- Seals the joint between a lift-out dust bin and the suction fan below it. Air leaking in here is suction lost.
- Lower face: flat ABS fan cover with a round eye, 27.8 at its edge.
- Upper face: flat ABS bin floor with a 28 hole on the same axis, 2 mm above the cover when the bin is seated.
- A 42 hole in the inner cover surrounds the joint.
- Suction inside: 800 Pa.
- The owner lifts the bin straight off and drops it back every few days; the seal must stay behind and recover.
- A light cover holds the bin down, so a few newtons are the most that the seal may push.
- 50,000 a year.

Few newtons and a 2 mm gap with moulding tolerances point to soft polyurethane foam. The ring is 3 mm thick, so the seated bin squeezes it by a third.

At that squeeze the foam presses with about 5 kPa, six times the suction it holds back. The ring measures 29 inside and 36 outside, an area of 357 mm², so it lifts the bin with only 1.8 N.

The bore stays just outside both holes and no foam hangs in the air stream. The outside leaves 3 mm to the surrounding hole. Self-adhesive sheet cut on a steel-rule die sticks to the fan cover, so the bin comes away clean.

The part in build123d (millimetres):

```python
"""Fan gasket. Between the fan's eye and the bin's shelf"""

import math
from build123d import *

DRAFT = 0.7  # default for moulded parts; this ring is cut straight, without draft
GASKET_T, GASKET_W = 3, 3.5  # soft PU foam, 5 kPa where it is squeezed by a third
EYE_D = 24


def lean(height, angle=DRAFT):
    return abs(height) * math.tan(math.radians(angle))


def pegs(places, d, z0, z1, mode=Mode.ADD, draft=DRAFT):
    """Round bosses or cored holes, d across at z0 and narrowing toward z1."""
    radii = (d / 2, d / 2 - lean(z1 - z0, draft))[::1 if z1 > z0 else -1]
    with Locations(*[(x, y, (z0 + z1) / 2) for x, y in places]):
        Cone(*radii, abs(z1 - z0), mode=mode) if draft else Cylinder(d / 2, abs(z1 - z0), mode=mode)


def holes(places, d, z0, z1, lead_in=0.0):
    """Plain holes from their mouth at z0 to z1."""
    pegs(places, d, z0, z1, Mode.SUBTRACT, draft=0)
    if lead_in:
        pegs(places, d + 2 * lead_in, z0, z0 + math.copysign(lead_in, z1 - z0), Mode.SUBTRACT, draft=45)


CENTRE = [(0, 0)]
bore = EYE_D + 5
outside = EYE_D + 5 + 2 * GASKET_W
thickness = GASKET_T

with BuildPart() as ring:
    pegs(CENTRE, outside, 0, thickness, draft=0)
    holes(CENTRE, bore, 0, thickness)

result = ring.part
```
